The electronics tray of a model submarine slides in from the stern and must be locked there by hand. Take as datum the top of a threaded insert, M4 and 8 mm deep, in the hull's floor. The tray, 3 mm thick, lies from 3.5 to 6.5 mm above it and has a 6.6 mm hole over the insert. A circuit board's edge stands 7 mm forward of the hole's centre, a little above the tray; a finger hole begins 7 mm aft. Tray, board and battery weigh about 0.4 kg, so a knock along the hull pushes with 25 N. Ten a year will be made. The owner removes this part each time the battery is serviced, in damp air.

The tray has to be stopped along the hull, not clamped down hard, so the screw is really a pin with a thread under it. I turn it from brass, which stays free in a damp insert.

The pin is 6 mm across, 0.3 mm clear all round in the tray's hole, and 6.5 mm long. Its lower shoulder seats on the insert just as the head reaches the tray's top, so tightening never bends the tray.

Below it the M4 thread ends at 8 mm, the insert's depth, with a 3 mm relief 2 mm long so that the shoulder comes right down. If the shoulder gave no help, 25 N at the tray's middle, 5 mm above the insert and so 7 mm above the first thread, would bend the relief's lower end with 175 N·mm: 175 / 2.65 = 66 MPa, safe for brass.

The head is 11 mm across and 6 mm high, which fingers can turn, and passes the board's edge by 1.5 mm. Its plain rim can be knurled.

CAD program (build123d, mm):

```python
"""Thumb screw."""

from build123d import *

LEAD = 0.5  # lead-in chamfer
PLATE = 3
TRAY_Z = -32
LOCK_Z = -35.5
LOCK_PIN_D = 6
LOCK_HEAD_D = 11
LOCK_HEAD = 6
LOCK_THREAD = 4
LOCK_LENGTH = 8
LOCK_RELIEF_D = 3
LOCK_RELIEF = 2
TRAY_TOP = TRAY_Z + PLATE
LOCK_PIN = TRAY_TOP - LOCK_Z


def half(*corners):
    """Half section of a round piece through (diameter, z) corners; (d, z, c) is chamfered, (d, z, r, "R") rounded."""
    with BuildSketch(Plane.XZ) as section:
        with BuildLine():
            Polyline([(d / 2, z) for d, z, *_ in corners], close=True)
        make_face()
        for d, z, *edge in corners:
            if edge:
                (fillet if edge[1:] else chamfer)(section.vertices().sort_by_distance((d / 2, z, 0))[0], edge[0])
    return section.sketch


top = LOCK_PIN + LOCK_HEAD
with BuildPart() as screw:  # its shoulder seats on the hull's insert and pins the tray
    revolve(half((0, -LOCK_LENGTH), (LOCK_THREAD, -LOCK_LENGTH, LEAD), (LOCK_THREAD, -LOCK_RELIEF), (LOCK_RELIEF_D, -LOCK_RELIEF), (LOCK_RELIEF_D, 0),
                 (LOCK_PIN_D, 0, 0.3), (LOCK_PIN_D, LOCK_PIN), (LOCK_HEAD_D, LOCK_PIN, 0.3), (LOCK_HEAD_D, top, LEAD), (0, top)), Axis.Z)

result = screw.part
```
